- Carries a motor's optical encoder on the rear shield, near 90 °C. 20,000 a year.
- Datum: its seat on the shield, and the shaft axis; heights run rearward.
- Shield: round recess 80 mm, 1 deep; M3 threads at radius 36.2, every 90°. The encoder must turn a few degrees to match the rotor.
- Coupling: 15 mm across, up to height 13.5. Its rear set screw, at height 10, is tightened from above after mounting.
- Encoder shaft: two bearings 10 x 15 x 4 with a 2.5 spacer, bonded in.
- Detector board: flat on top, 29 in radius; M2 screws at (±15.5, -19.5), 2 mm dowels at (±16, -14.5).
- Dust ring: bore 59, outside 62, its edge 1 below the board's seat; M2.5 screws at radius 26.5, at 30°, 150°, 210° and 330°.
- The disk is read across 0.4 mm.

With a read gap of 0.4 mm, the bearings and the detector's seat belong in one piece. I die-cast it in A380 and turn it from both sides.

The height adds up from the coupling: 13.5, then 1.5 of air, a 1 mm stop for the bearings and 10.5 for bearings and spacer. That puts the deck at 26.5. The seat is 15.02 mm, which leaves a film for the adhesive, in a boss of 21 mm.

A skirt of 62 mm with 2.5 mm walls joins the deck to the foot and surrounds the coupling. A 6 mm hole at height 10 lets the key through to the set screw.

The foot fits the recess with 0.04 mm of play, so it stays centred while it turns. Its four slots allow 6 degrees each way.

The deck is 4 mm thick, with bosses under the M2.5 threads. Its rim steps down 1 mm at 58.8, which centres the dust ring. The dowel holes are reamed.

CAD program (CadQuery, mm):

```python
"""Encoder housing. Mount, deck and bearing boss in one; its slots let it be phased to the rotor"""

import math
import cadquery as cq

STOCK = 0.5  # on cast faces that are machined
DRAFT_OUT = 1.5
DRAFT_IN = 3
LEAD = 0.5  # lead-in chamfers
PLAY = 0.04
BOND = 0.02
CLEARANCE = {2: 2.4, 2.5: 2.9, 3: 3.4, 4: 4.5, 5: 5.5, 6: 6.6}
PITCH = {2: 0.4, 2.5: 0.45, 3: 0.5, 4: 0.7, 5: 0.8, 6: 1}
FRAME_AT, FRAME_LENGTH = 13, 121
REAR_BEARING, REAR_BEARING_AT = (20, 47, 14), 119  # 6204, floating
ENCODER_BEARING = (10, 15, 4)
SPACER_L = 2.5
JOURNAL_END_AT = REAR_BEARING_AT + REAR_BEARING[2] + LEAD
REAR_AT = FRAME_AT + FRAME_LENGTH
REAR_T = 5
ENCODER_RECESS = 1
ENCODER_AT = REAR_AT + REAR_T - ENCODER_RECESS
FOOT_D = 80
FOOT_T = 4
FOOT_M = 3
FOOT_R = 36.2
FOOT_SWING = 6
SKIRT_D, SKIRT_WALL, DECK_Z, DECK_T, DECK_STEP, KEY_HOLE = 62, 2.5, 26.5, 4, 1, 6
HUB_BOSS_D, HUB_STOP_D, HUB_STOP_T = 21, 13.6, 1
COUPLING_L = 18
COUPLING_SCREW_IN = 3.5
COUPLING_AT = JOURNAL_END_AT  # it stops on the end of the rear journal
COUPLING_SCREWS = (COUPLING_SCREW_IN, COUPLING_L - COUPLING_SCREW_IN)
RING_ID = 59
RING_M, RING_SCREW_R, RING_ANGLES, RING_BOSS_D, RING_THREAD, RING_BOSS_L = 2.5, 26.5, (30, 150, 210, 330), 5.6, 5.5, 9
DETECTOR_M, DETECTOR_SCREW_X, DETECTOR_SCREW_Y = 2, 15.5, -19.5
DOWEL_D = 2
DOWEL_X = 16
DOWEL_Y = -14.5


def lean(height, degrees):
    return height * math.tan(math.radians(degrees))


def polar(r, degrees):
    return r * math.cos(math.radians(degrees)), r * math.sin(math.radians(degrees))


def turned(points):
    """A body revolved about Z, through corners (r, z) or (r, z, radius)."""
    corners = [p[:2] for p in points]
    outline = cq.Sketch().polygon(corners + corners[:1])
    for r, z, radius in (p for p in points if len(p) == 3):
        outline = outline.reset().vertices(cq.selectors.NearestToPointSelector((r, z, 0))).fillet(radius)
    return cq.Workplane("XZ").placeSketch(outline.reset()).revolve(360, (0, 0, 0), (0, 1, 0))


def tapped(d, depth):
    """The room of a blind tapped hole, drilled three pitches deeper than its thread."""
    core, drill_depth = (d - PITCH[d]) / 2, depth + 3 * PITCH[d]
    return turned([(0, 0), (0, -drill_depth - lean(core, 20)), (core, -drill_depth), (core, -depth), (d / 2, -depth), (d / 2, 0)])


RING_SCREWS = [polar(RING_SCREW_R, angle) for angle in RING_ANGLES]
DETECTOR_SCREWS = [(side * DETECTOR_SCREW_X, DETECTOR_SCREW_Y) for side in (-1, 1)]
DOWELS = [(side * DOWEL_X, DOWEL_Y) for side in (-1, 1)]
HUB_SEAT_Z = DECK_Z - 2 * ENCODER_BEARING[2] - SPACER_L
HUB_BOSS_Z, KEY_HOLE_Z = HUB_SEAT_Z - HUB_STOP_T, COUPLING_AT + COUPLING_SCREWS[1] - ENCODER_AT
HOUSING_FOOT = [((FOOT_D - PLAY) / 2 - 0.3, 0), ((FOOT_D - PLAY) / 2, 0.3), ((FOOT_D - PLAY) / 2, FOOT_T + 1)]
HOUSING_DECK = [(RING_ID / 2 - 0.4, DECK_Z), (RING_ID / 2 - 0.1, DECK_Z - 0.3), (RING_ID / 2 - 0.1, DECK_Z - DECK_STEP), (SKIRT_D / 2 + 1, DECK_Z - DECK_STEP)]
HUB_SEAT_R = (ENCODER_BEARING[1] + BOND) / 2
HOUSING_SEAT = [(HUB_SEAT_R + 0.3, DECK_Z), (HUB_SEAT_R, DECK_Z - 0.3), (HUB_SEAT_R, HUB_SEAT_Z), (HUB_STOP_D / 2, HUB_SEAT_Z)]


def encoder_housing_casting():
    top, under, inner = DECK_Z + STOCK, DECK_Z - DECK_T, SKIRT_D / 2 - SKIRT_WALL
    seat, stop = ENCODER_BEARING[1] / 2 - STOCK, HUB_STOP_D / 2 - STOCK
    casting = turned([
        (inner + lean(under + STOCK, DRAFT_OUT), -STOCK), (FOOT_D / 2 + STOCK, -STOCK), (FOOT_D / 2 + STOCK - lean(FOOT_T + STOCK, DRAFT_OUT), FOOT_T),
        (SKIRT_D / 2 + lean(top - FOOT_T, DRAFT_OUT), FOOT_T, 1), (SKIRT_D / 2, top), (seat, top), (seat - lean(top - HUB_SEAT_Z, DRAFT_OUT), HUB_SEAT_Z + STOCK),
        (stop, HUB_SEAT_Z + STOCK), (stop - lean(HUB_STOP_T + STOCK, DRAFT_IN), HUB_BOSS_Z), (HUB_BOSS_D / 2, HUB_BOSS_Z),
        (HUB_BOSS_D / 2 + lean(under - HUB_BOSS_Z, DRAFT_IN), under, 1.5), (inner, under, 1)])
    # Bosses of the dust ring's screws
    bosses = (
        cq.Workplane("XY", origin=(0, 0, DECK_Z - RING_BOSS_L))
        .pushPoints(RING_SCREWS)
        .circle((RING_BOSS_D + 1) / 2)
        .extrude(RING_BOSS_L - DECK_T + 1, taper=-DRAFT_IN)
    )
    return casting.union(bosses)


housing = encoder_housing_casting().intersect(turned([(HUB_STOP_D / 2, 0)] + HOUSING_FOOT + HOUSING_DECK[::-1] + HOUSING_SEAT))

slot_in, slot_out = FOOT_R - CLEARANCE[FOOT_M] / 2, FOOT_R + CLEARANCE[FOOT_M] / 2
slot = (
    cq.Workplane("XY")
    .moveTo(*polar(slot_in, -FOOT_SWING))
    .threePointArc(polar(slot_in, 0), polar(slot_in, FOOT_SWING))
    .tangentArcPoint(polar(slot_out, FOOT_SWING), relative=False)
    .threePointArc(polar(slot_out, 0), polar(slot_out, -FOOT_SWING))
    .tangentArcPoint(polar(slot_in, -FOOT_SWING), relative=False)
    .close()
    .extrude(FOOT_T)
)
for angle in (0, 90, 180, 270):
    housing = housing.cut(slot.rotate((0, 0, 0), (0, 0, 1), angle))

ring_thread = tapped(RING_M, RING_THREAD)
for x, y in RING_SCREWS:
    housing = housing.cut(ring_thread.translate((x, y, DECK_Z)))

deck = cq.Workplane("XY", origin=(0, 0, DECK_Z))
housing = housing.copyWorkplane(deck).pushPoints(DETECTOR_SCREWS).hole(DETECTOR_M, DECK_T + 1)
housing = housing.copyWorkplane(deck).pushPoints(DOWELS).hole(DOWEL_D, DECK_T + 1)

# way of the key to the coupling's rear screw, which is already in its thread
key_way = cq.Workplane("XZ", origin=(0, SKIRT_D / 2, KEY_HOLE_Z)).circle(KEY_HOLE / 2).extrude(2 * SKIRT_WALL, both=True)
housing = housing.cut(key_way)

result = housing
```
